Under each of a drone's two batteries goes a layer that stops it from sliding and keeps vibration off its cells. The battery is a soft pack of 600 g, 42 mm wide and 138 mm long, with its length along the aircraft. Two cable ties pull it down onto a flat aluminium deck. The layer may lift the battery by 4 mm at most, and stays on the deck when the battery is taken out. A 14 mm hole in the deck must then remain open for a hex key. Its centre is 13.2 mm outboard and 25 mm rearward of the battery's centre; the other side of the aircraft is a mirror image. Hard landings press with 18 N. Outdoors, -20 to 50 °C. 120 a year, and one part number for both sides, please.

A sheet of EPDM rubber 2 mm thick stays well within the height. It is bonded to the deck, grips the pack, and stays elastic in cold, sun and damp. The outline follows the battery, 42 x 138 mm, with 3 mm corners.

The key hole needs a cut-out. Its edge comes within 0.8 mm of the pad's long side, and a strip that thin would tear. I therefore open it to the side as a notch 14 mm wide with a round inner end.

The hole is outboard on both sides of the aircraft. A pad with one notch could serve both, since a flat sheet turned over becomes its mirror image, but it could also be glued down on the wrong face and cover the hole. Two notches, one in each long side, make the pad symmetrical about its long axis, so either face may go down. It then fits either battery, as long as the notches lie toward the rear, and a web of 12.5 mm remains between them.

It is cut flat from sheet by laser. With 120 a year, no die is needed.

The part in CadQuery (millimetres):

```python
"""Battery pad."""

import cadquery as cq

SIDES = (1, -1)
KEY_HOLE_D = 14
BATTERY = (42, 138, 43)
BATTERY_X = 98
BATTERY_Y = 30
BATTERY_PAD_T = 2
CELLS = 80
FOIL_T, ANODE_GAP, MEA_T, FIN_H = 0.08, 0.6, 0.3, 1.6
CELL_PITCH = FOIL_T + ANODE_GAP + MEA_T + FIN_H
CELLS_L = CELLS * CELL_PITCH + FOIL_T
COLLECTOR_T = 1
INSULATOR_T = 1
END_PLATE = (162, 106, 12)
END_PLATE_X = CELLS_L / 2 + COLLECTOR_T + INSULATOR_T
HANGER_X = 60
HANGERS = [(a * (END_PLATE_X + END_PLATE[2] / 2), b * HANGER_X) for a in SIDES for b in SIDES]
HOUSING_Y = -17
STACK_Y = 12
ISOLATORS = [(x, HOUSING_Y + STACK_Y + y) for x, y in HANGERS]
KEY_HOLES = ISOLATORS[0::2]

slots = (
    cq.Workplane("XY")
    .pushPoints([(s * BATTERY[0] / 2, KEY_HOLES[0][1] - BATTERY_Y) for s in SIDES])
    .slot2D(BATTERY[0] - 2 * (KEY_HOLES[0][0] - BATTERY_X) + KEY_HOLE_D, KEY_HOLE_D)
    .extrude(BATTERY_PAD_T)
)

pad = (
    cq.Workplane("XY")
    .box(BATTERY[0], BATTERY[1], BATTERY_PAD_T, centered=(True, True, False))
    .edges("|Z")
    .fillet(3)
    .cut(slots)
)

result = pad
```
